A crosswise thruster hangs at the stern of an underwater robot, on a plate that belongs to the hull's removable lid. This piece joins the two, and must let thruster and lid come off together. Take the thruster's axis as datum. Its duct is 112 mm across. A strap 14 mm wide draws it towards the plate, with two M5 screws 67 mm above and below the axis; the strap's ears lie 43 mm from the axis on the plate's side. The plate's face is 66 mm from the axis, is 20 mm thick and begins 31 mm above it. Lower down, the fixed hull's flange comes to 70 mm. A lifting ring leaves 76 mm free above the axis. Thrust is 32 N either way; allow a 200 N knock. Six a year.

Only the part above the hull's joint may be bolted, so all four M6 screws sit at one end, 42 and 56 mm above the axis. They stand in two columns 22 mm apart, and that makes the saddle 40 mm wide. The rest reaches down past the flange with 4 mm of air.

It is milled from 6061-T6 plate, 148 mm long and 22 mm high, and anodised. A cradle of 56 mm radius takes the duct and leaves 10 mm of metal at its middle. The flats beside it lie 44 mm from the axis, 1 mm short of the strap's ears, so the screws tighten the strap before the ears touch.

The M6 heads sink 7 mm into the flats, below the strap, with 15 mm of metal under them. A 200 N pull at the axis loads the nearer screws with less than 200 N each. The M5 threads are 15 mm deep.

CAD program (CadQuery, mm):

```python
"""Stern saddle. z is the thruster's axis; +y points to the plate, and -x points up."""

import cadquery as cq

SIDES = (-1, 1)
PITCH = {3: 0.5, 4: 0.7, 5: 0.8, 6: 1, 8: 1.25, 10: 1.5, 12: 1.75}
TAP_DRILL = {3: 2.5, 4: 3.3, 5: 4.2, 6: 5, 8: 6.8, 10: 8.5, 12: 10.2}
CLEAR = {3: 3.4, 4: 4.5, 5: 5.5, 6: 6.6, 8: 9}
COUNTERBORE = {4: 8, 5: 9.5, 6: 11}
DUCT_D = 112
SADDLE_L = 148
SADDLE_FACE = 44
REACH = 66
SADDLE_BOLT, SADDLE_SINK, STRAP_BOLT = 42, 7, 67
STERN_SADDLE_W, STERN_SADDLE_SCREWS = 40, [(-x, z) for x in (SADDLE_BOLT, 56) for z in (-11, 11)]  # all above the hull's joint


def tap(points, m, depth):
    """A blind thread with its deeper core hole."""
    return points.cboreHole(TAP_DRILL[m], m, depth, depth + 2.5 * PITCH[m])


width = STERN_SADDLE_W
screws = STERN_SADDLE_SCREWS

duct = cq.Workplane("XY").circle(DUCT_D / 2).extrude(width / 2, both=True)

saddle = (
    cq.Workplane("XY")
    .center(0, (SADDLE_FACE + REACH) / 2)
    .rect(SADDLE_L, REACH - SADDLE_FACE)
    .extrude(width / 2, both=True)
    .edges("|Z")
    .fillet(2)
    .cut(duct)
)
saddle = (
    saddle.copyWorkplane(cq.Workplane("XZ", origin=(0, SADDLE_FACE, 0)))
    .pushPoints(screws)
    .cboreHole(CLEAR[6], COUNTERBORE[6], SADDLE_SINK)
)
saddle = tap(
    saddle.copyWorkplane(cq.Workplane("XZ", origin=(0, SADDLE_FACE, 0)))
    .pushPoints([(s * STRAP_BOLT, 0) for s in SIDES]),
    5,
    15,
)

result = saddle
```
